A toy robot's head turns on a hollow tube. Close the tube's lower end, seat the clutch spring there, and tell a switch which way the head looks. Heights are from the tube's lower end, upward.

- Tube: 18 mm outside. Its bore is 13.6 mm at the end and 13.9 mm at an inner ledge at 13.8, above which it opens to 16.8 mm. A slot 2.6 mm wide and 2.2 mm high in its end, toward the robot's back, must turn the part with it.
- Spring: 22 mm outside, about 15 N, from height 0 up to a gear at 8.
- Switch: on the robot's right, at height 0.7. Its plunger points at the axis; free, its tip stands 12.8 mm from it, closes at 13.8 and bottoms at 15.3. It must change over as the head passes straight ahead, and stay changed through 45° either way.
- Eleven thin wires run through the middle.
- A screw head below reaches up to -2.6.

It goes on from below, without tools. 100,000 a year.

Three jobs at one place suggest one moulding, and a push fit without tools suggests hooks. Acetal suits both: it bends without cracking and slides well under a plunger.

Two hooks, 4.4 mm wide, rise through the bore and catch the ledge by about 0.5 mm. They stand free for some 9 mm and are about 1.4 mm thick. They are curved across, like the bore, so their inner edges lie 1.1 mm from the neutral axis. Bending 0.7 mm on the way in strains them there by 3 x 1.1 x 0.7 / 9², about 3 %, which acetal stands for a single snap. Blades of the tool reach up through the base to form the hooks' undersides, which leaves two windows there and saves slides.

The spring sits in a 22.7 mm recess on a 1.6 mm floor. The rim round it is the cam: 12.7 mm radius leaves the plunger free and 14.5 mm presses it by 1.7 mm. A straight ramp joins the two and passes the switching point with the head straight ahead. A 2.4 mm lug fits the tube's slot. The wires get a bore of at least 10.2 mm.

The model, in build123d:

```python
"""Neck cap. The spring's seat. Two hooks snap over the ledge in the tube's bore, and its rim is the cam for the centre switch: low while the head looks left, high while it looks right.
The tube's lower end lies at z = 248.3 (NECK_FOOT). The robot faces -y; +x is its left."""

import math
from build123d import *

DRAFT = 1.0
NECK_TURN = 45
NECK_TUBE = (18, 13.6)
NECK_GEAR_Z = 256.3
NECK_FOOT = 248.3
NECK_SPRING = (22, 1.4, NECK_GEAR_Z - NECK_FOOT)
NECK_CAM = (12.7, 14.5, 23)
NECK_LEDGE = NECK_GEAR_Z + 5.8
PLAN = Plane.XY


def cut(*tools):
    add(list(tools), mode=Mode.SUBTRACT)


def put(*solids):
    add(list(solids))


def rect(u0, u1, v0, v1, r=0):
    return [(u0, v0, r), (u1, v0, r), (u1, v1, r), (u0, v1, r)]


def polar(r, angle, at=(0, 0)):
    return at[0] + r * math.cos(math.radians(angle)), at[1] + r * math.sin(math.radians(angle))


def outline(points, grow=0.0, smooth=False):
    """A closed wire round corners (u, v, radius), or a smooth one through points, moved outward by grow."""
    spots = [Vector(p[0], p[1]) for p in points]
    rings = list(zip(spots[-1:] + spots[:-1], spots, spots[1:] + spots[:1]))
    sense = math.copysign(1, sum(a.cross(b).Z for a, b, _ in rings))
    corners = []
    for (a, b, c), p in zip(rings, points):
        come, go = (b - a).normalized(), (c - b).normalized()
        turn = math.atan2(come.cross(go).Z, come.dot(go))
        out = Vector((come + go).Y, -(come + go).X).normalized() * sense
        if smooth:
            corners.append(b + out * grow)
            continue
        tip, r, lean = b + out * (grow / math.cos(turn / 2)), p[2] if len(p) > 2 else 0, math.tan(abs(turn) / 2)
        if r:
            convex = math.copysign(1, turn) * sense
            r = max(min(r, 0.49 * min((b - a).length, (c - b).length) / lean) + convex * grow, 0.1)
            corners.append((tip - come * r * lean, tip - out * convex * r * (1 / math.cos(turn / 2) - 1), tip + go * r * lean))
        else:
            corners.append((tip,))
    if smooth:
        return Wire([Edge.make_spline(corners, periodic=True)])
    edges = []
    for here, there in zip(corners, corners[1:] + corners[:1]):
        if len(here) > 1:
            edges.append(Edge.make_three_point_arc(*here))
        edges.append(Edge.make_line(here[-1], there[0]))
    return Wire(edges)


def slab(plane, points, root, tip, draft=DRAFT, grow=0.0, smooth=False):
    """A rib, pad or pocket: the outline as given at the level tip, wider by its draft toward root."""
    end = plane.offset(tip) * outline(points, grow, smooth)
    if not draft:
        return Solid.extrude(Face(end), plane.z_dir * (root - tip))
    return Solid.make_loft([plane.offset(root) * outline(points, grow + abs(tip - root) * math.tan(math.radians(draft)), smooth), end], ruled=True)


def peg(plane, at, d, root, tip, draft=DRAFT):
    """A boss or hole: d across at the level tip, wider by its draft toward root."""
    base = Plane(plane.from_local_coords((*at, root)), (plane.x_dir * 3 + plane.y_dir * 2).normalized(), plane.z_dir * math.copysign(1, tip - root))
    if not draft:
        return Solid.make_cylinder(d / 2, abs(tip - root), base)
    return Solid.make_cone(d / 2 + abs(tip - root) * math.tan(math.radians(draft)), d / 2, abs(tip - root), base)


def turned(plane, at, profile, seam=37):
    """The profile (radius, level, corner radius) revolved about the plane's normal through at."""
    centre = plane.from_local_coords((*at, 0))
    spoke = plane.from_local_coords((*polar(1, seam, at), 0)) - centre
    return Solid.revolve(Face(Plane(centre, spoke, spoke.cross(plane.z_dir)) * outline(profile)), 360, Axis(centre, plane.z_dir))


def cap_key(play=0.0):
    """The lug that turns the neck cap with the tube; with play, the tube's slot."""
    return slab(PLAN, rect(-1.2, 1.2, NECK_TUBE[1] / 2 - 0.8, NECK_TUBE[0] / 2 - 0.2 + 10 * play), NECK_FOOT - 0.5, NECK_FOOT + 2 + 2 * play, grow=play)


def hook_windows(grow=0.0):
    """The openings through the neck cap that form its hooks' undersides."""
    r = NECK_TUBE[1] / 2
    return turned(PLAN, (0, 0), [(r - 0.3 - grow, NECK_FOOT - 3), (r + 2 + grow, NECK_FOOT - 3), (r + 1.8 + grow, NECK_LEDGE + 0.05 + grow), (r - 0.1 - grow, NECK_LEDGE + 0.05 + grow)]) & slab(PLAN, rect(-12, 12, -2.6, 2.6), NECK_FOOT - 3, NECK_LEDGE + 1, 0.6, grow)


r, (low, high, ramp), foot, top = NECK_TUBE[1] / 2 - 0.1, NECK_CAM, NECK_FOOT - 1.6, NECK_FOOT + 2.7
lobe = [(0, 0), polar(low - 0.15, 180 - ramp), polar((low - 0.15) * math.sqrt(2), 225 - ramp), polar(20, 190 + NECK_TURN + 5)]
with BuildPart() as cap:
    put(peg(PLAN, (0, 0), 2 * low, foot, top), peg(PLAN, (0, 0), 2 * high, foot, top) & slab(PLAN, lobe, foot, top))
    cut(peg(PLAN, (0, 0), NECK_SPRING[0] + 0.7, top + 1, NECK_FOOT))
    put(peg(PLAN, (0, 0), 2 * r - 0.1, NECK_FOOT - 1, NECK_FOOT + 5, 0.6), cap_key())
    put(turned(PLAN, (0, 0), [(0, NECK_FOOT), (r + 0.8, NECK_FOOT), (r + 0.8, NECK_LEDGE + 0.6), (r - 0.3, NECK_LEDGE + 2.6), (0, NECK_LEDGE + 2.6)]) & slab(PLAN, rect(-12, 12, -2.2, 2.2), NECK_FOOT, NECK_LEDGE + 3, 0.6))
    cut(hook_windows(), peg(PLAN, (0, 0), 2 * r - 3.2, NECK_LEDGE + 3, foot - 1, 0.55))

result = cap.part
```
